A lathe's chuck guard is a single 2 mm steel sheet, 125 mm wide, whose two long free edges flap and cut fingers, and this part is to stiffen one such edge from inside. In millimetres rearward and upward from the spindle axis, the sheet's middle line runs through (−135, 9), (−135, 55), (−45, 128), (123, 116) and (123, 100), with bends of 2 mm inside radius. Work of 210 mm diameter must turn freely inside, and a window pane on the sheet's inner face ends 2.5 mm from each edge; the guard is opened and dropped shut by hand all day, and 3,000 pieces a year are needed.

Folding a lip on the sheet itself would mean cutting it at each of the three bends, just where the guard needs stiffness. So I cut a separate strip, flat, in the shape of the guard's profile. It runs unbroken round all three bends and needs no folding.

It is 2 mm DC01, which welds well to a sheet of the same thickness and fits the 2.5 mm beside the pane with 0.5 mm to spare. It reaches 8 mm inward from the sheet, so the finished edge is 10 mm deep. Left square, its 2 mm thick inner edge would cut fingers just as the bare sheet does. So both corners of that edge are rounded to 0.5 mm before the strip is welded in, and I ask the guard's designer to have the sheet's outer corner rounded likewise when the weld is dressed.

Over the spindle the sheet's middle line passes 124.5 mm from the axis at its nearest. The flange's inner edge is 9 mm closer, at 115.5 mm, which leaves room for work of 231 mm. A much deeper flange would eat into the 210 mm.

The same flat piece serves both edges.

The part in OpenSCAD (millimetres):

```openscad
// Guard flange, as it stands in the lathe: x along the spindle, y rearward from
// the spindle axis, z upward from the bench, which lies 305 below that axis.

$fn = 96;

GUARD_T = 2;
PIVOT_AT = [130, 414];
GUARD_LINE = [
    [-135, 314],
    [-135, 360],
    [-45, 433],
    [PIVOT_AT[0] - 7, 421],
    [PIVOT_AT[0] - 7, 405]
];  // the guard's middle line; the lathe's tool post passes behind its upright front leg
GUARD_FLANGE = 10;
EDGE_R = 0.5;  // on both corners of the inner edge, which fingers meet

lip = GUARD_LINE[0];
folds = [for (i = [1 : 3]) GUARD_LINE[i]];
heel = GUARD_LINE[4];

// The space a distance d inside the guard's middle line, its folds rounded
// to r; the legs run on below the lip and the heel.
module inside(d, r = GUARD_T) {
    run_on = [0, -50];
    offset(r = r)
        offset(delta = -d - r)
            polygon(concat([lip + run_on], folds, [heel + run_on]));
}

module flange_section() {
    difference() {
        intersection() {
            polygon(GUARD_LINE);
            inside(GUARD_T / 2);
        }
        inside(GUARD_FLANGE - GUARD_T / 2);
        // square end at the heel
        translate(heel - [GUARD_FLANGE, GUARD_FLANGE])
            square(GUARD_FLANGE);
    }
}

// What rounding takes off the inner edge's corner at x = 0, in steps of 15 degrees.
module corner_cut() {
    for (a = [0 : 15 : 75])
        hull()
            for (b = [a, a + 15]) {
                back = EDGE_R * (1 - sin(b));
                translate([0, 0, EDGE_R * (1 - cos(b)) - 0.01])
                    linear_extrude(0.01)
                        inside(GUARD_FLANGE - GUARD_T / 2 - back, GUARD_T + back);
            }
}

// One runs unbroken under each edge of the guard; it is welded from outside and dressed flush.
module guard_flange() {
    rotate([90, 0, 90])
        difference() {
            linear_extrude(GUARD_T)
                flange_section();
            corner_cut();
            translate([0, 0, GUARD_T])
                mirror([0, 0, 1])
                    corner_cut();
        }
}

guard_flange();
```
